- Float that carries most of the weight of a robotic fish's tail-fin joint in water and fills the skin there. The tail's other floats carry the rest. It swings with the fin.
- Datum: the fin's vertical axis; x aft, y to the right, z up.
- Skin's inside: about 23 half wide at x 0 and 12.8 at x 44, z −42 to 46.
- Clamp: y ±8, z −26 to 20, x 12 to 24. From there to x 42 only y −3.4 to 8 is taken.
- Four M3 screws are driven from the left at x 34, z −21, −9, 3 and 15, after the float is on. Their heads are 5.5 across and stand out to y −6.4.
- Fixed lugs of the tail: 16 wide, z −25 to 20, ending at x 8. The float swings ±30° past them.
- Gear on the axis: 34 across, z 21 to 27.
- The tail fin's root, 7 thick and z −33 to 33, bears on the float's rear at x 44.
- Fresh water, 2 m. Five a year.

The float must keep its volume at 2 m, or the trim drifts with depth. Rigid closed-cell PMI foam of 110 kg/m³ crushes at 3 MPa against 0.02 from the water, and each cubic centimetre lifts 0.89 g. The float's 66 cm³ thus lift 59 g. The fin's steel shaft with its gear, the aluminium clamp and its bar weigh about 75 g in water, so some 16 g are left to the tail's other floats. It is milled, since it tapers in width from 22.6 to 12.6 a side, and epoxy paint seals the cut cells.

It slides on from behind over the clamp, with 0.15 of play, until a step in its pocket meets the clamp at x 24. The fin's root then shuts it in, so no screws are needed.

The front 12 mm is forked between z −26.5 and 28. The lugs' corners swing at a radius of √(8² + 8²) = 11.3, so they pass. A further step to x 18 clears the gear. Four 6.5 holes in the left side let in the clamp's screws, with their 5.5 heads, and the key. The pocket's corners are relieved, so that a round cutter can make room for a square clamp.

The model, in build123d:

```python
"""Peduncle float. It slides over the clamp until its step meets the clamp at x 24, and the tail fin's root shuts it in; the clamp's screws are reached through its left side.

Names and comments keep to the datum's axes, but the solid is built with x to the right, y up and z aft.
"""

import math
from build123d import *

BODY = [
    (7, 20, -23, -1, -12, 2.4, 2.4),
    (12, 30, -28, 12, -10, 2.6, 2.4),
    (19, 37, -32, 23, -7, 2.8, 2.4),
    (31, 43, -37, 33, -3, 2.9, 2.3),
    (52, 51, -45, 47, 3, 2.9, 2.2),
    (88, 61, -57, 67, 11, 2.8, 2.2),
    (130, 69, -73, 85, 16, 2.5, 2.1),
    (190, 78, -90, 102, 20, 2.2, 2.1),
    (260, 82, -101, 112, 21, 2.1, 2.1),
    (315, 82, -101, 114, 21, 2.1, 2.15),
    (380, 79, -101, 111, 20, 2.1, 2.15),
    (440, 72, -90, 102, 16, 2.1, 2.2),
    (480, 64, -79, 92, 13, 2.1, 2.2),
    (550, 46, -60, 70, 8, 2.1, 2.2),
    (620, 29, -48, 52, 3, 2.2, 2.2),
    (655, 19, -47, 49, 1, 2.2, 2.2),
    (682, 7, -48, 48, 0, 2.4, 2.4),
]
CORE_T = 0.8  # spring steel in the fins
CAUDAL_TONGUE_X = 44
CAUDAL_HOLE_X, CAUDAL_HOLE_Z = 34, [-21 + 12 * k for k in range(4)]
SPINE_T = 16
CLAMP_X = (12, 24, 42)  # shoulder, blade, end
CLAMP_Z = (-26, 20)
CLAMP_BAR = (16, 3)  # width, thickness
PEDUNCLE_FLOAT = [(0, 22.6), (12, 21), (CLAMP_X[1], 19.3), (34, 16.5), (CAUDAL_TONGUE_X, 12.6)]  # x from the fin's axis, half width
PEDUNCLE_FLOAT_Z = (-42, 45.5)
PEDUNCLE_FORK = (-26.5, 28)  # its front is forked over the spine's lugs and the gear
PEDUNCLE_GEAR_ROOM = (18, 20)  # up to this x, from this height
FOAM_PLAY, FOAM_CORNER, CLAMP_ACCESS = 0.15, 6.5, 6.5


def across(x, way=1, y=0, z=0):
    """A plane square to the built solid's x that looks to the right (or left, way -1); its y points aft."""
    return Plane((x, y, z), x_dir=(0, way, 0), z_dir=(way, 0, 0))


def circle_of(pcd, count, first=0):
    return [(pcd / 2 * math.cos(a := math.radians(first + 360 * k / count)), pcd / 2 * math.sin(a)) for k in range(count)]


def corners(length, width, x=0):
    return [(x + a * length / 2, b * width / 2) for a in (1, -1) for b in (1, -1)]


def block(xs, ys, zs, mode=Mode.ADD):
    with Locations((sum(xs) / 2, sum(ys) / 2, sum(zs) / 2)):
        Box(abs(xs[1] - xs[0]), abs(ys[1] - ys[0]), abs(zs[1] - zs[0]), mode=mode)


def post(plane, d, height, places=((0, 0),), mode=Mode.ADD):
    """Round bosses that stand on a plane."""
    with Locations(plane), Locations(*places):
        Cylinder(d / 2, height, align=(Align.CENTER, Align.CENTER, Align.MIN), mode=mode)


def holes(plane, d, depth, places=((0, 0),)):
    """Flat holes that go down from a plane."""
    post(plane.offset(-depth), d, depth, places, Mode.SUBTRACT)


def peduncle_sections():
    (low, high), fullness = PEDUNCLE_FLOAT_Z, BODY[-2][-1]
    unit = [(c / (r := (abs(c) ** fullness + abs(s) ** fullness) ** (1 / fullness)), s / r) for c, s in circle_of(2, 24, 277.5)]
    return [Face(Wire([Edge.make_spline([Vector(half * c, (high + low + (high - low) * s) / 2, x) for c, s in unit], periodic=True, parameters=list(range(25)))])) for x, half in PEDUNCLE_FLOAT]


def clamp_pocket(left):
    """Room for the clamp from this y to its right face, with relieved corners."""
    wide, high = SPINE_T / 2 - left + 2 * FOAM_PLAY, CLAMP_Z[1] - CLAMP_Z[0] + 2 * FOAM_PLAY
    with BuildSketch(mode=Mode.PRIVATE) as plan:
        with Locations(((SPINE_T / 2 + left) / 2, sum(CLAMP_Z) / 2)):
            Rectangle(wide, high)
            with Locations(*corners(wide - 4.4, high - 4.4)):
                Circle(FOAM_CORNER / 2)
    return plan.sketch


BAR_ROOM = -CORE_T / 2 - CLAMP_BAR[1] - 0.5

(shoulder, blade, _), (gear_x, gear_z) = CLAMP_X, PEDUNCLE_GEAR_ROOM
with BuildPart() as part:
    loft(peduncle_sections(), ruled=True)
    block((-30, 30), PEDUNCLE_FORK, (0, shoulder), Mode.SUBTRACT)
    block((-30, 30), (gear_z, PEDUNCLE_FORK[1]), (0, gear_x), Mode.SUBTRACT)
    extrude(clamp_pocket(-SPINE_T / 2), blade, mode=Mode.SUBTRACT)
    extrude(Pos(0, 0, blade) * clamp_pocket(BAR_ROOM), CAUDAL_TONGUE_X - blade, mode=Mode.SUBTRACT)
    holes(across(0), CLAMP_ACCESS, 30, [(z, CAUDAL_HOLE_X) for z in CAUDAL_HOLE_Z])

result = part.part
```
